Guard the lower outer quarter of a diesel's fan belt. Datum: crankshaft axis, y outward, z up, depth from the radiator shroud's edge toward the engine.

- Shroud: side at y 280, underside at z −85. M6 threads 12 behind its edge: side z 287 and −45, underside y 240. Its lip ends at y 98.
- The upper guard begins at z 327.
- Engine outline: radius 118 at (0, 0) and 75 at (91, 121), with straight tangents between them; bolt heads of radius 8 at (121, −21) and (171, 128). Charger nose: radius 44 at (200, 235), swinging out to y 210 as the belt is tightened. Keep 10 clear, as the engine shakes. Its own shields cover the belt there.
- The charger's wide body starts at depth 104; pulleys lie at 46 to 70.

Cooling air must pass, fingers must not. For a belt change the guard slides off outward and leaves through a door of 540 x 780. 400 a year.

One blank of 2.66 mm DC01, laser cut and folded, gives a back, a side wall and a bottom wall. The back stands at depth 93, 11 short of the charger's body. The walls are 117 deep, so they lap 24 over the shroud, where three 7.6 holes take the M6 bolts with play for the shroud's tolerance.

The back's inner edge follows the engine's outline 11 away. Round the charger's nose the cut-out is open toward the crankshaft, so the guard can slide outward past it. The engine's shields close that opening. The price is a strip of back only 18 wide beside the nose.

Slots 8 wide with webs of 3 let the air through: 80 long in the walls, 40 long in the back. The nearest pulley runs 20 behind the back. The piece measures about 414 x 184 x 117, which passes the door easily. Powder coat protects it.

The model, in build123d:

```python
"""Front belt guard.

Seen from the crankshaft's axis, x is the brief's y with its sign turned, and y is the brief's z.
z = 0 is the back's face toward the engine, at depth 93, and z runs toward the radiator.
"""

import math
from build123d import *

TANK_T, TANK_R = 2.66, 3
CLEAR = {4: 4.5, 5: 5.5, 6: 6.6, 8: 9, 10: 11, 12: 13.5}
HEAD_Z = 410
FAN_Z = 255
CHARGER_AT, PUMP_AT = (-200, 235), (197, 225)
CHARGER_ARM = 80
CHARGER_SWING = (-9, 7)
CHARGER_NOSE_R = 44
CHARGER_PIVOT = (CHARGER_AT[0], CHARGER_AT[1] - CHARGER_ARM)
GEAR_MODULE = 2.5
TIMING_GEARS = {"Crank gear": (25, 44), "Idler gear": (83, 40), "Cam gear": (50, 30), "Injection pump gear": (50, 0), "Oil pump gear": (30, 0)}  # teeth, and bore unless it has its own shaft
IDLER_TO_CAM = 177
RADIATOR_W = 560
CORE = (510, 520)
SHROUD_T = 2
SHROUD_LIP = (-98, 190)
SHROUD_Z = (-85, FAN_Z + CORE[1] / 2 + SHROUD_T)  # from the crankshaft
BASKET_DEPTH, BASKET_LAP, BASKET_GAP = 93, 24, 11  # the guards round fan and belt: off the shroud, over it, and clear of the engine
BASKET_SPLITS, BASKET_BOLT_IN = {-1: 327, 1: PUMP_AT[1]}, 40  # where belt guard and fan guard meet, in front and at the rear
VENT_W, VENT_WEB, WALL_VENT, BACK_VENT, VENT_EDGE, GEAR_NOTCH = 8, 3, 80, 40, 12, 130
HOSE_D = 47
THERMOSTAT_EARS = 98
CUT = Mode.SUBTRACT
X, Y, Z = Vector(1, 0, 0), Vector(0, 1, 0), Vector(0, 0, 1)
ALL = (-3000, 3000)


def circle_of(diameter, count, start=0):
    return [(diameter / 2 * math.cos(a), diameter / 2 * math.sin(a)) for a in (math.radians(start + 360 * k / count) for k in range(count))]


def about(middle, size):
    return middle - size / 2, middle + size / 2


def block(xs, ys, zs, r=0, along=None, mode=Mode.ADD):
    """A box between limits, with the edges along one axis, or all edges, rounded."""
    spans = [sorted(s) for s in (xs, ys, zs)]
    box = Solid.make_box(*(b - a for a, b in spans), Plane(origin=tuple(a for a, _ in spans)))
    add(box.fillet(r, box.edges().filter_by(along) if along else box.edges()) if r else box, mode=mode)


def rod(start, end, d, mode=Mode.ADD):
    way = Vector(end) - Vector(start)
    add(Solid.make_cylinder(d / 2, way.length, Plane(origin=start, z_dir=way)), mode=mode)


def prism(sketch, span, along="Z", mode=Mode.ADD):
    """A sketch of the other two coordinates, extruded along an axis."""
    plane = {"X": Plane.YZ.offset(span[0]), "Y": Plane.XZ.offset(-span[0]), "Z": Plane.XY.offset(span[0])}[along]
    add([Solid.extrude(face, (X, Y, Z)["XYZ".index(along)] * (span[1] - span[0])) for face in (plane * sketch).faces()], mode=mode)


def outline(points, r=0):
    with BuildSketch() as sketch:
        Polygon(*points, align=None)
        if r:
            fillet(sketch.vertices(), r)
    return sketch.sketch


def oblongs(points, width, height, r):
    with BuildSketch() as sketch:
        SlotOverall(max(width, height), 2 * r, rotation=90 * (height > width)) if 2 * r == min(width, height) else RectangleRounded(width, height, r)
    return Sketch([Pos(*p) * sketch.face() for p in points])


def hull(circles):
    """The outline drawn tight round circles (u, v, radius) that are listed anticlockwise."""
    normals = [math.atan2(b[1] - a[1], b[0] - a[0]) - math.acos((a[2] - b[2]) / math.dist(a[:2], b[:2])) for a, b in zip(circles, circles[1:] + circles[:1])]
    on = lambda c, angle: (c[0] + c[2] * math.cos(angle), c[1] + c[2] * math.sin(angle))
    with BuildSketch() as sketch:
        with BuildLine():
            for k, c in enumerate(circles):
                before, after = normals[k - 1], normals[k]
                ThreePointArc(on(c, before), on(c, before + (after - before) % math.tau / 2), on(c, after))
                Line(on(c, after), on(circles[(k + 1) % len(circles)], after))
        make_face()
    return sketch.sketch


def polar(radius, degrees, at=(0, 0)):
    return at[0] + radius * math.cos(math.radians(degrees)), at[1] + radius * math.sin(math.radians(degrees))


def apex(a, b, opposite):
    """The angle between two sides of a triangle."""
    return math.degrees(math.acos((a * a + b * b - opposite * opposite) / (2 * a * b)))


def fold(points, t, r, span, along):
    """Bent sheet. The points follow one face and the metal lies to their left; r is the inside radius, or one for each bend."""
    path = [Vector(p) for p in points]
    lefts = [Z.cross(b - a).normalized() for a, b in zip(path, path[1:])]
    mitres = [lefts[0], *((a + b) / (1 + a.dot(b)) for a, b in zip(lefts, lefts[1:])), lefts[-1]]
    other = [p + m * t for p, m in zip(path, mitres)]
    with BuildSketch() as section:
        Polygon(*path, *other[::-1], align=None)
        for k in range(1, len(path) - 1):
            radius = r[k - 1] if isinstance(r, list) else r
            outer, inner = (path[k], other[k]) if lefts[k - 1].cross(lefts[k]).Z > 0 else (other[k], path[k])
            fillet(section.vertices().sort_by_distance(outer)[0], radius + t)
            fillet(section.vertices().sort_by_distance(inner)[0], radius)
    prism(section.sketch, span, along)


GEAR_R = {name: GEAR_MODULE * teeth / 2 for name, (teeth, _) in TIMING_GEARS.items()}
TO_IDLER, FROM_IDLER, TO_PUMP = GEAR_R["Crank gear"] + GEAR_R["Idler gear"], GEAR_R["Idler gear"] + GEAR_R["Cam gear"], math.hypot(*PUMP_AT)
IDLER_AT = polar(TO_IDLER, math.degrees(math.atan2(*PUMP_AT[::-1])) + apex(TO_IDLER, TO_PUMP, FROM_IDLER))
CAM_AT = polar(FROM_IDLER, IDLER_TO_CAM, IDLER_AT)
CASE_BOLTS = [polar(80, angle, PUMP_AT) for angle in (-30, 30, 90)] + circle_of(246, 9, 190)[:4] + [(105, 312), polar(80, 175, CAM_AT)]
CASE_LOBES = [(0, 0, 118), (*PUMP_AT, 75), (0, FAN_Z, 64), (*CAM_AT, 75)]


def basket_bolts(side, end):
    """The seats on the shroud of one guard: two bolts in the side wall of a lower guard or the top wall of an upper one, and one in the other."""
    half, split, depth = side * RADIATOR_W / 2, BASKET_SPLITS[side], BASKET_DEPTH + BASKET_LAP / 2
    up = math.copysign(1, end - split)
    on_side = [split + up * BASKET_BOLT_IN] + [end + BASKET_BOLT_IN] * (up < 0)
    on_end = [half - side * BASKET_BOLT_IN] + [side * 2 * BASKET_BOLT_IN] * (up > 0)
    return [Plane((half, v, depth), z_dir=X * side) for v in on_side] + [Plane((u, end, depth), z_dir=Y * up) for u in on_end]


def engine_room(gap):
    """The engine's outline in the plane of the guards' back, with a gap all round."""
    low, high = CHARGER_AT[1] - CHARGER_NOSE_R, BASKET_SPLITS[-1] - BASKET_GAP
    tightest = polar(CHARGER_ARM, 90 + CHARGER_SWING[1], CHARGER_PIVOT)[0]
    case = hull([(y, z, r + gap) for y, z, r in CASE_LOBES])
    with BuildSketch() as room:
        add(case)
        with Locations(*CASE_BOLTS):
            Circle(8 + gap)
        with Locations((tightest, CHARGER_AT[1])):
            Circle(CHARGER_NOSE_R + gap)
        with Locations((tightest / 2, (low + high) / 2)):
            Rectangle(2 * gap - tightest, high - low + 2 * gap)
        with Locations((0, SHROUD_Z[1])):
            Rectangle(HOSE_D + 2 * gap, 2 * (SHROUD_Z[1] - FAN_Z))
        Rectangle(THERMOSTAT_EARS + 2 * gap, 2 * (HEAD_Z + 14 + gap))
        Rectangle(SHROUD_LIP[1] + 1 - BASKET_GAP + gap, 2 * PUMP_AT[1], align=(Align.MIN, Align.CENTER))
    return room.sketch


side = -1
end = SHROUD_Z[0]

t, bend, depth, pitch = TANK_T, TANK_T + TANK_R, BASKET_DEPTH + BASKET_LAP, VENT_W + VENT_WEB
up = math.copysign(1, end - BASKET_SPLITS[side])
wall, lid, split = RADIATOR_W / 2 + t, end + up * t, BASKET_SPLITS[side] + up * 0.5
inner = HOSE_D / 2 + BASKET_GAP if up > 0 else abs(SHROUD_LIP[side > 0]) + 1
rows = [lid - up * v for v in range(VENT_EDGE + VENT_W // 2, int(abs(lid - split)) - VENT_W, pitch)]
columns = [side * (wall - u) for u in range(VENT_EDGE + VENT_W // 2, int(wall - inner) - VENT_W, pitch)]
room, margin = engine_room(BASKET_GAP), engine_room(BASKET_GAP + VENT_W).face()
back = [(side * (wall - u), v) for u in range(VENT_EDGE + BACK_VENT // 2, int(wall), BACK_VENT + VENT_WEB) for v in rows]
back = [(u, v) for u, v in back if not any(margin.is_inside((tip, v, 0)) for tip in about(u, BACK_VENT - VENT_W))]
wall_rows = [v for v in rows if side < 0 or abs(v - PUMP_AT[1]) > GEAR_NOTCH / 2 + VENT_W]
with BuildPart() as part:
    fold([(side * inner, 0), (side * wall, 0), (side * wall, depth)][::side], t, TANK_R, sorted((split, lid - up * bend)), "Y")
    fold([(split, 0), (lid, 0), (lid, depth)][::int(up)], t, TANK_R, sorted((side * inner, side * (wall - bend))), "X")
    prism(room, (0, t), mode=CUT)
    if up > 0:  # round the top hose and under it
        tongue = [(inner, 2 * BASKET_GAP), (BASKET_GAP, BASKET_DEPTH / 2), (0.5, BASKET_DEPTH / 2), (0.5, depth), (inner, depth)]
        prism(outline([(side * u, w) for u, w in tongue]), (end, lid), "Y")
    if side > 0:  # beside the injection pump's gear
        block(ALL, about(PUMP_AT[1], GEAR_NOTCH), (0, BASKET_GAP + bend), mode=CUT)
    prism(oblongs(back, BACK_VENT, VENT_W, VENT_W / 2), (0, t), mode=CUT)
    for places, span, along in ((wall_rows, about(side * wall, 2 * bend), "X"), (columns, about(lid, 2 * bend), "Y")):
        prism(oblongs([(p, VENT_EDGE + WALL_VENT / 2) for p in places], VENT_W, WALL_VENT, VENT_W / 2), span, along, CUT)
    for seat in basket_bolts(side, end):
        rod(seat.origin, seat.origin + seat.z_dir * t, CLEAR[6] + 1, CUT)

result = part.part
```
